This piece closes the underside of a camera head and carries the whole head, standing on a tripod or hanging: 90 N with about 10 N m of overturning moment. Measured from the pan axis and the underside, it meets a shell of 188 × 134 mm (x −136 to 52, corners R32 in front and R3 behind, wall 2.3 mm, lower edge 4.9 mm up, one M3 screw at the nose 8.5 mm up), and six 8 mm pillars with M4 threads at (−116, ±59), (10.5, ±59) and (40, ±45), their feet 5.5 mm up. Centred on (−42, 0), it must offer four M6 threads on an 84 mm circle and hold a pressed-in steel tripod bush with a 14.05 mm body and a 17 mm collar. A cable guide running from the pan axis to (−48, −30) comes down to 7.6 mm above the underside. Use is indoors; 150 are needed a year.

All the load passes between the mounting threads and the pillars, so material belongs on those lines. I mill the floor from aluminium 6061-T6 and anodise it. From inside, pockets leave a 1.8 mm skin and ribs 4 to 5 mm wide that run from the threads to the bush, the pillars and the edge.

The ribs stop at 7 mm, which leaves 0.6 mm under the cable guide. Round pads rise to 9 mm only at the M6 threads and the bush, clear of the guide, and give the M6 one and a half diameters of thread. The bush goes in from inside, so a tripod screw pulls its collar against the floor.

Each pillar stands in a recess 1.5 mm deep, which locates it before its countersunk screw goes in. A step 2.6 mm inside the outline takes the shell's wall with 0.3 mm to spare, and a lug at the nose holds the shell's screw.

The part in CadQuery (millimetres):

```python
"""Base floor."""

import math
import cadquery as cq

HALF = 67  # half the depth of the base
NOSE = 52  # from the pan axis to the front of the base
REAR = -136  # end wall of the base
NOSE_R = 32
REAR_R = 3
PLATE = 12  # top of the nose lug
FLOOR_LIP, FLOOR_EDGE_R = 4.7, 1.5
WEB = 1.8  # floor of the lightening pockets
POCKET_R = 4.2
RIM = 2.5
WALL = 2.3  # of the shell
STEP = WALL + 0.3  # the shell slips over this step, and bears on it by a pad at its screw
NOSE_SCREW_Z = 8.5
PILLAR_D, PILLAR_SEAT = 8, 1.5
PILLARS = [(x, s * y) for x, y in ((-116, 59), (10.5, 59), (40, 45)) for s in (-1, 1)]
FLOOR_RIB, FLOOR_PAD = 7, 9
MOUNT_X, MOUNT_PCD = -42, 84  # four M6 for hanging
TRIPOD_OD = 14
PITCH = {2.5: 0.45, 3: 0.5, 4: 0.7, 5: 0.8, 6: 1, 8: 1.25}
CLEARANCE = {3: 3.4, 4: 4.5, 5: 5.5, 6: 6.6}
SINK = 2.24  # head of an ISO 10642 screw, in diameters


def circle_of(d, count, start=0, centre=(0, 0)):
    turns = [math.radians(start + 360 * k / count) for k in range(count)]
    return [(centre[0] + d / 2 * math.cos(t), centre[1] + d / 2 * math.sin(t)) for t in turns]


MOUNT_HOLES = circle_of(MOUNT_PCD, 4, 45, (MOUNT_X, 0))


def base_slab(z0, z1, inset=0):
    """The plan of the base, drawn in by the inset, between two heights."""
    slab = (
        cq.Workplane("XY", origin=((REAR + NOSE) / 2, 0, z0))
        .rect(NOSE - REAR - 2 * inset, 2 * (HALF - inset))
        .extrude(z1 - z0)
        .edges("|Z and >X")
        .fillet(NOSE_R - inset)
    )
    if REAR_R > inset:
        slab = slab.edges("|Z and <X").fillet(REAR_R - inset)
    return slab


def pockets(pads, ribs, radius=POCKET_R):
    """What a cutter clears inside the rim when it leaves round pads (x, y, r) and ribs (from, to, width)."""
    height = FLOOR_RIB - WEB
    centres = base_slab(WEB, FLOOR_RIB, STEP + RIM + radius)
    for x, y, r in pads:
        centres = centres.cut(cq.Workplane("XY", origin=(x, y, WEB)).circle(r + radius).extrude(height))
    for a, b, width in ribs:
        w = width + 2 * radius
        angle = math.degrees(math.atan2(b[1] - a[1], b[0] - a[0]))
        centres = centres.cut(
            cq.Workplane("XY", origin=((a[0] + b[0]) / 2, (a[1] + b[1]) / 2, WEB))
            .slot2D(math.dist(a, b) + w, w, angle)
            .extrude(height)
        )
    return [
        cq.Workplane(obj=wire).toPending().extrude(-height)
        for face in centres.faces(">Z").vals()
        if face.Area() > 12
        for wire in face.outerWire().offset2D(radius, "arc")
    ]


def pads(points, r):
    return [(x, y, r) for x, y in points]


def mirrored(ribs):
    return [((a[0], s * a[1]), (b[0], s * b[1]), width) for a, b, width in ribs for s in (-1, 1)]


nose_lug = (
    cq.Workplane("XY", origin=(NOSE - STEP - 5, 0, FLOOR_LIP))
    .rect(10, 10)
    .extrude(PLATE - FLOOR_LIP)
    .edges("|Z and <X")
    .fillet(2)
)
near, far = MOUNT_HOLES[0], MOUNT_HOLES[1]
ribs = mirrored([((MOUNT_X, 0), near, 5), ((MOUNT_X, 0), far, 5), (near, PILLARS[3], 5), (far, (far[0], HALF), 4), (near, PILLARS[5], 4)])
ribs += [(far, PILLARS[1], 5), (MOUNT_HOLES[2], PILLARS[0], 5), ((MOUNT_X, 0), (REAR, 0), 4)]
round_pads = [*pads(PILLARS, 6), *pads(MOUNT_HOLES, 6), (MOUNT_X, 0, 10), (NOSE - STEP - 4, 0, 8)]

floor = base_slab(0, FLOOR_LIP).faces("<Z").edges().fillet(FLOOR_EDGE_R)
floor = floor.union(base_slab(FLOOR_LIP, FLOOR_RIB, STEP))
for pocket in pockets(round_pads, ribs):
    floor = floor.cut(pocket)
floor = floor.union(nose_lug)

# Pillar screws and seats
floor = floor.faces("<Z").workplane(origin=(0, 0, 0)).pushPoints(PILLARS).cskHole(CLEARANCE[4], SINK * 4, 90)
floor = floor.cut(
    cq.Workplane("XY", origin=(0, 0, FLOOR_RIB)).pushPoints(PILLARS).circle((PILLAR_D + 0.2) / 2).extrude(-PILLAR_SEAT)
)

# Nose screw; threads are drawn at their major diameter
nose_screw = cq.Workplane("YZ", origin=(NOSE - STEP, 0, NOSE_SCREW_Z))
floor = floor.cut(nose_screw.circle(3 / 2).extrude(-6.5))
floor = floor.cut(nose_screw.circle((3 - PITCH[3]) / 2).extrude(-(6.5 + 2 * PITCH[3])))

# Raised pads and their through holes
for points, r, d in ((MOUNT_HOLES, 6, 6), ([(MOUNT_X, 0)], 10, TRIPOD_OD)):
    raised = cq.Workplane("XY", origin=(0, 0, FLOOR_RIB)).pushPoints(points).circle(r).extrude(FLOOR_PAD - FLOOR_RIB)
    bores = cq.Workplane("XY").pushPoints(points).circle(d / 2).extrude(FLOOR_PAD)
    floor = floor.union(raised, clean=False).cut(bores, clean=False)

result = floor
```
